In the upper lamp of a bench microscope, one part must hold the LED and its lens in line, and carry off 1 W of heat in a room of up to 40 °C. It screws into an M16 x 1 thread through the lamp housing's 5 mm wall. The LED sits on a flat 14 mm star with wire notches at two opposite edges, fed by two 1 mm leads from inside the housing; the lens is 18 mm across with a 2 mm edge, and its seat lies 15 mm ahead of the star's, with the bulge toward the LED. The lamp shines downward, and glue holds the star and the lens in their seats. Yearly need: 10,000.

Heat and alignment decide this part. Aluminium 6061 conducts well, and turning brings the thread and both seats onto one axis. In the 16.8 mm bore alone, the star could sit 1.4 mm off the lens's axis. So the floor has a step 1 mm high around the star, bored to 14.1 mm. It holds the star within 0.05 mm of the barrel's axis; the lens has the same play in its seat, so the two are in line to 0.1 mm.

The star lies on a thick floor, which passes its heat into a 23 mm body. Four grooves, 1.5 mm wide and 1.3 mm deep, bring the outside to about 2,400 mm², but still air hardly moves in grooves so narrow, and they add little cooling. What counts is the smooth outline with the front rim, about 2,000 mm². With 10 W/m²K in still air, 1 W warms it by about 50 K, before counting what the housing takes through the thread.

The leads come up a 6 mm bore and run under the star in a slot 4 mm wide and 1.5 mm deep. The slot is milled through the step too. It is 15.6 mm long, so it ends just outside the star, and the leads rise through its notches without lifting it.

The lens drops into an 18.1 mm seat, 3 mm deep. The rim stands 1 mm proud of its edge and guards the glass. The threaded end is 6 mm long, for the 5 mm wall.

The part in build123d (millimetres):

```python
"""Lamp barrel."""

from build123d import *

LAMP_M = 16
LAMP_PITCH = 1
LAMP_WALL = 5
BARREL_L, BARREL_D, BARREL_RIM, BARREL_RIBS, WINDOW_D = 24, 23, 25, 4, 18
LED_D, LED_SEAT, LED_STEP = 14, 6, 1  # the step centres the LED's star
LED_SLOT = (15.6, 4, 1.5)


def profile(*points):
    """A lathe profile of (r, z); a third number breaks that corner by so much."""
    out = []
    for before, p, after in zip((points[-1], *points), points, (*points[1:], points[0])):
        here = Vector(*p[:2])
        out += [tuple(here + (Vector(*q[:2]) - here).normalized() * p[2])[:2] for q in (before, after)] if len(p) > 2 else [p]
    return out


def spigot(d, pitch, length):
    """A male thread that hangs below z = 0, with its chamfer and its relief."""
    root = d / 2 - 0.7 * pitch
    return [(root, -length), (d / 2, 0.7 * pitch - length), (d / 2, -2 * pitch), (root, -2 * pitch), (root, 0)]


BARREL = profile((3, -LAMP_WALL - 1), *spigot(LAMP_M, LAMP_PITCH, LAMP_WALL + 1), (BARREL_D / 2, 0, 0.3),
                 *[p for k in range(BARREL_RIBS) for z in [4 + 3.6 * k] for p in ((BARREL_D / 2, z), (10.2, z), (10.2, z + 1.5), (BARREL_D / 2, z + 1.5))],
                 (BARREL_D / 2, BARREL_L - 3), (BARREL_RIM / 2, BARREL_L - 2), (BARREL_RIM / 2, BARREL_L, 0.4), (WINDOW_D / 2 + 0.05, BARREL_L), (WINDOW_D / 2 + 0.05, BARREL_L - 3),
                 (8.4, BARREL_L - 3), (8.4, LED_SEAT + LED_STEP), (LED_D / 2 + 0.05, LED_SEAT + LED_STEP), (LED_D / 2 + 0.05, LED_SEAT), (3, LED_SEAT))


def turn(points, mode=Mode.ADD):
    """Revolves a profile of (r, z) in the part in hand."""
    with BuildSketch(Plane.XZ) as section:
        Polygon(*points, align=None)
    revolve(section.sketch, Axis.Z, mode=mode)


with BuildPart() as barrel:
    turn(BARREL)
    with BuildSketch(Plane.XY.offset(LED_SEAT + LED_STEP)):  # the wire slot also cuts the step
        SlotOverall(*LED_SLOT[:2], rotation=90)
    extrude(amount=-LED_STEP - LED_SLOT[2], mode=Mode.SUBTRACT)

result = barrel.part
```
